We need 24,000 pieces a year to fix transformer coils on their core legs, so that they neither shift nor rattle. The leg is 60 mm wide and 130 mm deep, and the coil's paper tube round it is 62 x 136 mm inside with 3 mm corners and 200 mm high, which leaves 3 mm at front and rear; on some legs a steel strap on paper covers the middle 27 mm of those two faces. The pieces go in from above before the top of the core is closed; core and coils are later dipped in varnish and baked, which bonds each piece to leg and tube if no more than a hairline of play is left. Each must bear about 120 N in a 3 g bump and the heat of a coil that may run 150 K above a 40 °C room.

The free strip of gap on each side of the strap runs from 13.5 mm off the leg's centre to 28 mm, where the tube's corner begins. A wedge 14 mm wide fits there, so the same piece serves legs with and without a strap.

It is 3 mm thick, the size of the gap, and 200 mm long, so it backs the tube over its full height. Core and tube can vary by some tenths of a millimetre, and varnish drains out of a gap that wide: a piece that goes in loose must be drawn out and driven again with aramid paper behind it, so that it sits tight before the dip. In the bump it presses the paper with only 120/(14 x 200) = 0.04 MPa.

The leading end is bevelled at 45 degrees through the whole thickness. Its edge slides down the steel leg while the slope faces the tube and eases it outward; a square end could catch the tube's rim and tear it.

Glass-polyester laminate, in a grade for this heat, stays stiff and insulates. Strip of the right section needs only sawing to length, with one cut slanted, which suits 24,000 a year.

The part in OpenSCAD (millimetres):

```openscad
// Coil wedge. Driven down between leg and tube, its bevelled end first.

$fn = 96;

WINDOW_H = 220;
WEDGE_W = 14;
WEDGE_T = 3;
BLOCK_T = 8;
FILLER_PROUD = 2;  // the fillers at the ends of the windings stand this far proud of the paper tube, above and below
COIL_H = WINDOW_H - 2 * BLOCK_T;
PAPER_H = COIL_H - 2 * FILLER_PROUD;

module wedge() {
    rotate([90, 0, 90])
        linear_extrude(height = WEDGE_W, center = true)
            translate([-WEDGE_T / 2, -PAPER_H / 2])
                polygon([[0, WEDGE_T], [WEDGE_T, 0], [WEDGE_T, PAPER_H], [0, PAPER_H]]);
}

wedge();
```
